- Spring contact for positions 1 and 8 of an RJ45 jack, from the plug's blade to a circuit board.
- Datum: y back from the jack's face, z up from its underside (mm).
- Arm: upper face through y 4.9, z 7.0, rising at 25°; 0.48 wide where it meets the plug; held down by a comb at y 10 to 11.1.
- Motion: an eight-position plug turns it down 5°, a six-position plug 11°. It gives 0.98 N or more and takes no set.
- Board: front at y 12.4, 1.6 thick, plated hole 1.0 at z 3.77. The next contact's hole is 1.02 aside, at z 5.05 or 2.45.
- Next contact: 1.02 away, with a bend 0.58 wide and 2.15 in outside radius about y 4.4, z 4.4. Keep 0.25 from it for 1,000 V.
- Carrier above: underside at z 2.25 as far back as y 7.0.
- Stay 1 mm inside the face and underside.
- 0.3 A. Two per jack, 10,000,000 a year.

The 11 degrees of travel decide this spring. With 5 degrees of preload it bends through 16, so the strip needs length and width where the moment is greatest.

It is 0.4 mm phosphor bronze in spring temper, stamped and formed in a progressive die, with gold on the arm. The front bend is formed to a mean radius of 2.40 mm and is 1.1 mm wide. Above, it narrows toward the arm, which keeps the 0.25 mm gap. Below, the beam tapers to 0.48 mm over 3.5 mm. I estimate up to 740 MPa against 750 MPa proof, a thin margin to be tested.

The beam stays low under the carrier, then steps up 2.4 mm to its hole. Under the comb the arm ends at y 10.5, because its tip swings toward the board when pressed.

The model shows the contact free, as the die forms it, with the arm at 30°. The comb holds the arm 5° lower, at 25°, and the bend closes to a mean radius of about 2.33 mm. Formed at 25°, it would have no preload and would press an eight-position plug with about half the force.

A tab 1.4 mm wide takes the pressing tool. The pin is 1.1 mm wide over its eye and grips the 1.0 mm hole.

The model, in FreeCAD:

```python
"""Outer contact, free, as the die forms it. The origin is the front bend's axis when the comb holds the arm, at y 3.8, z 3.7 in the jack; x runs across the strip."""

from math import cos, radians, sin, tan
import FreeCAD as App
import Part
from FreeCAD import Vector

FAR = 20.0  # clear of every piece
PLUG_Z = 7.0
CREST_Y = 12.4
STRIP_T, BEND_RATIO = 0.4, 3  # the strip's thickness; the inside radius of its offset, in thicknesses
PIN_W, PIN_L, NECK_W, NOSE_W = 1.1, 2.3, 0.8, 0.5  # only the bulge round the eye is over the hole, by 0.17 across its corners
EYE_Y, EYE_W, EYE_L, BULGE_L = 0.85, 0.42, 1.9, 2.7
CONTACT_W, ARM_Y, ARM_ANGLE = 0.48, 4.9, 25  # as the comb holds the arm
PRELOAD = 5  # the die forms the arm this many degrees steeper
OUTER_Y, OUTER_Z, OUTER_W, OUTER_TAPER, OUTER_TIP = 3.8, 3.7, 1.1, 3.5, 10.5  # a six-position plug presses contacts 1 and 8 further down; their shorter tips clear the board
OUTER_R = (PLUG_Z - OUTER_Z) * cos(radians(ARM_ANGLE)) - (ARM_Y - OUTER_Y) * sin(radians(ARM_ANGLE)) - STRIP_T / 2
OUTER_JOG = (3.5, 2.4)
JOG_ANGLE, TAB_W, TAB_L = 55, 1.4, 0.6


def symmetric(half):
    return [*half, *((-x, y) for x, y in reversed(half))]


def polar(radius, angle):
    return (radius * cos(radians(angle)), radius * sin(radians(angle)))


def prism(points, z, height):
    """Upright prism on a closed outline of x, y points."""
    corners = [Vector(x, y, z) for x, y in points]
    return Part.Face(Part.makePolygon(corners + corners[:1])).extrude(Vector(0, 0, height))


def oval(y, width, length):
    """Upright elliptical prism, longer along y, through the whole height."""
    center = Vector(0, y, -FAR)
    ellipse = Part.Ellipse(center + Vector(0, length / 2, 0), center + Vector(width / 2, 0, 0), center)
    return Part.Face(Part.Wire(ellipse.toShape())).extrude(Vector(0, 0, 2 * FAR))


def joggle(y, z, rise, angle, side):
    """The ends and middles of the two arcs of an offset in the strip, which begins at y, at a distance side above its middle."""
    r = (BEND_RATIO + 0.5) * STRIP_T
    a = radians(angle)
    end = y + 2 * r * tan(a / 2) + rise / tan(a)
    points = [
        (y, z + side),
        (y + (r - side) * sin(a / 2), z + r - (r - side) * cos(a / 2)),
        (y + (r - side) * sin(a), z + r - (r - side) * cos(a)),
        (end - (r + side) * sin(a), z + rise - r + (r + side) * cos(a)),
        (end - (r + side) * sin(a / 2), z + rise - r + (r + side) * cos(a / 2)),
        (end, z + rise + side),
    ]
    return [Vector(-TAB_W, *point) for point in points]


def strip(y, z, rise, angle):
    """Strip seen from the side, with an offset at y."""
    a, b, c, d, e, f = joggle(y, z, rise, angle, -STRIP_T / 2)
    g, h, i, j, k, l = joggle(y, z, rise, angle, STRIP_T / 2)
    front_low, front_high = Vector(-TAB_W, 0, a.z), Vector(-TAB_W, 0, g.z)
    back_low, back_high = Vector(-TAB_W, FAR, f.z), Vector(-TAB_W, FAR, l.z)
    profile = Part.Wire([
        Part.makeLine(front_low, a),
        Part.Arc(a, b, c).toShape(),
        Part.makeLine(c, d),
        Part.Arc(d, e, f).toShape(),
        Part.makeLine(f, back_low),
        Part.makeLine(back_low, back_high),
        Part.makeLine(back_high, l),
        Part.Arc(l, k, j).toShape(),
        Part.makeLine(j, i),
        Part.Arc(i, h, g).toShape(),
        Part.makeLine(g, front_high),
        Part.makeLine(front_high, front_low),
    ])
    return Part.Face(profile).extrude(Vector(2 * TAB_W, 0, 0))


def beam_outline():
    """Half of a contact's beam and tab, from its bend to the board."""
    tail = CREST_Y - OUTER_Y
    return [(OUTER_W / 2, 0), (CONTACT_W / 2, OUTER_TAPER), (CONTACT_W / 2, tail - TAB_L), (TAB_W / 2, tail - TAB_L), (TAB_W / 2, tail)]


radius = OUTER_R
jog = OUTER_JOG

# Bend and arm. Free, the bend is more open; the strip is as long as when the comb holds it
free_angle = ARM_ANGLE + PRELOAD
free_radius = radius * (180 - ARM_ANGLE) / (180 - free_angle)
inner, outer = free_radius - STRIP_T / 2, free_radius + STRIP_T / 2
top = 90 + free_angle
middle = (top + 270) / 2
start_y, start_z = polar(free_radius, top)
held_y = OUTER_Y + polar(radius, 90 + ARM_ANGLE)[0]  # where the held arm leaves its bend
shrink = cos(radians(free_angle)) / cos(radians(ARM_ANGLE))
narrow_y = start_y + (ARM_Y - held_y) * shrink
tip_y = start_y + (OUTER_TIP - held_y) * shrink
tip_z = start_z + (tip_y - start_y) * tan(radians(free_angle))
dy, dz = polar(STRIP_T / 2, top)

side = -OUTER_W / 2
outer_start, outer_end = Vector(side, 0, -outer), Vector(side, *polar(outer, top))
inner_start, inner_end = Vector(side, 0, -inner), Vector(side, *polar(inner, top))
tip_high, tip_low = Vector(side, tip_y + dy, tip_z + dz), Vector(side, tip_y - dy, tip_z - dz)
profile = Part.Wire([
    Part.Arc(outer_start, Vector(side, *polar(outer, middle)), outer_end).toShape(),
    Part.makeLine(outer_end, tip_high),
    Part.makeLine(tip_high, tip_low),
    Part.makeLine(tip_low, inner_end),
    Part.Arc(inner_end, Vector(side, *polar(inner, middle)), inner_start).toShape(),
    Part.makeLine(inner_start, outer_start),
])
contact = Part.Face(profile).extrude(Vector(OUTER_W, 0, 0))

# They narrow to keep 0.25 from their neighbours, and to enter the plug's slots
narrowing = prism([(OUTER_W / 2, -inner), (CONTACT_W / 2, narrow_y), (CONTACT_W / 2, FAR), (OUTER_W / 2, FAR)], 0, FAR)
contact = contact.cut(narrowing).cut(narrowing.mirror(Vector(0, 0, 0), Vector(1, 0, 0)))

# Beam, tab and eye-of-needle pin
root = CREST_Y - OUTER_Y
outline = prism(symmetric(beam_outline()), -FAR, 2 * FAR)
pin = prism(symmetric([(NECK_W / 2, root), (NOSE_W / 2, root + PIN_L)]), -FAR, 2 * FAR)
bulge = oval(root + EYE_Y, PIN_W, BULGE_L)
eye = oval(root + EYE_Y, EYE_W, EYE_L)
outline = outline.fuse(pin).fuse(bulge).removeSplitter().cut(eye)
beam = strip(jog[0], -radius, jog[1], JOG_ANGLE).common(outline)

# the opened bend is raised to meet the beam
result = contact.translated(Vector(0, 0, free_radius - radius)).fuse(beam).removeSplitter()
Part.show(result)
```
